- Job: takes the play out of a micrometer's measuring screw by squeezing the slit end of the fixed stem around it.
- Datum: small end of the stem's outside taper, positive toward the stem's free end.
- Stem taper: 10.2 mm across at 0, growing at 7° a side to 11.67 mm at -6.
- Stem thread: M10 x 0.5 from +1.1 to +5.5, where the stem ends. Three 0.6 mm slits run forward past the taper.
- The graduated sleeve ends at -4.5. One full turn of take-up must stay free before the nut meets it.
- A thimble with a 14.8 mm bore turns around the nut. Its floor comes no nearer than +12.6.
- Load: a steady squeeze, set by hand with the thimble off. The measuring force, 10 N at most, adds little to it.
- Lightly oiled, indoors.
- 4,000 a year.

The nut has to pull a taper along the stem with fine control, and be reached from the free end only. It is turned from free-cutting steel 11SMnPb30 and blackened.

The inside matches the stem: a 7° taper 4 mm long, a 10.2 mm relief, then 4.4 mm of M10 x 0.5 thread. The relief lets the threading tool run out and passes over the stem's thread.

The front face stands at -4, which leaves 0.5 mm to the sleeve, one turn. Over that turn the taper closes by 2 x 0.5 x tan 7° = 0.12 mm on diameter.

The outside is 13 mm, so 0.9 mm a side stays clear of the turning thimble and the wall over the thread is 1.5 mm. A slot 1.6 mm wide and 1 mm deep across the rear face takes a two-pronged driver around the screw.

CAD program (FreeCAD, mm):

```python
"""Taper nut, in its place on the stem: z runs from the stem's inner end toward its free end, and the brief's datum is at z = 48."""

from math import radians, tan

import FreeCAD as App
import Part
from FreeCAD import Vector

RELIEF_W = 1.1
STEM_L = 53.5
NUT_D, NUT_FROM, NUT_THREAD_D, NUT_SLOT = 13, 44, 10, (1.6, 1)  # M10 x 0.5; it has a turn of take-up before it meets the sleeve
TAPER_D = 10.2
TAPER_TO = 48
TAPER_ANGLE = 7
NUT_THREAD_FROM = TAPER_TO + RELIEF_W


def taper_d(z):
    return TAPER_D + 2 * (TAPER_TO - z) * tan(radians(TAPER_ANGLE))


NUT = [(NUT_D, NUT_FROM), (NUT_D, STEM_L - 0.3), (NUT_D - 0.6, STEM_L)]
NUT_INSIDE = [(taper_d(NUT_FROM), NUT_FROM), (TAPER_D, TAPER_TO), (TAPER_D, NUT_THREAD_FROM), (NUT_THREAD_D, NUT_THREAD_FROM), (NUT_THREAD_D, STEM_L)]

slot_w, slot_depth = NUT_SLOT

points = [Vector(d / 2, 0, z) for d, z in NUT + NUT_INSIDE[::-1]]
profile = Part.Face(Part.makePolygon(points + points[:1]))
nut = profile.revolve(Vector(0, 0, 0), Vector(0, 0, 1), 360)

slot = Part.makeBox(
    NUT_D + 2, slot_w, slot_depth,
    Vector(-(NUT_D + 2) / 2, -slot_w / 2, STEM_L - slot_depth),
)

result = nut.cut(slot)
Part.show(result)
```
